Two posts hold a spray bar across a conveyor, one at each side. The bar is a stainless tube 16 mm outside, and it is pushed in endways through both. Measured square to the conveyor's bed, its axis lies 116 mm above the flat top of a stainless ledge, 40 mm wide, on which each post stands. The ledge runs at right angles to the bar. One post passes through a notch in a sheet, 36 mm wide along the ledge and centred on the bar. Bar, water and hose load a post with less than 20 N. Fresh water sprays on it all day. The yearly need is 40.

I make the post a flat upright of 4 mm stainless 304, laser cut, with its face square to the bar. It stands edge-on along the ledge, so its foot is a plain straight edge that is welded on both sides.

The 36 mm notch limits the width. At 32 mm the post keeps 2 mm free on each side. The hole of 16.4 mm lets the bar slide in with 0.4 mm of play before it is welded. Its centre is 116 mm above the foot, and the post ends 16 mm above that, so the metal round the hole is 7.8 mm at the top and at both sides. The upper corners are rounded to 10 mm, which leaves no sharp point over the conveyor. Even if the 20 N pull along the bar, 116 mm above the foot, its modulus of 32 × 4² / 6 = 85 mm³ sees only 27 MPa.

The part in OpenSCAD (millimetres):

```openscad
// Spray post. The origin is the hole's centre, on one face of the plate. y points up, so the foot on the ledge is at y = -116; z runs along the bar.
// SIDE_Z[1] and SPRAY_AT[1] are the heights of the ledge's top and of the bar's axis over the conveyor's shafts.

$fn = 96;

SIDE_Z = [-125, 54];
SPRAY_AT = [80, 170];
SPRAY_D = 16;

width = 32;
thickness = 4;
top = 16;
corner_r = 10;
foot = SIDE_Z[1] - SPRAY_AT[1];
eps = 0.01;

module outline() {
    hull() {
        translate([-width / 2, foot])
            square([width, top - corner_r - foot]);
        for (side = [-1, 1])
            translate([side * (width / 2 - corner_r), top - corner_r])
                circle(r = corner_r);
    }
}

difference() {
    linear_extrude(height = thickness)
        outline();
    translate([0, 0, -eps])
        cylinder(d = SPRAY_D + 0.4, h = thickness + 2 * eps);
}
```
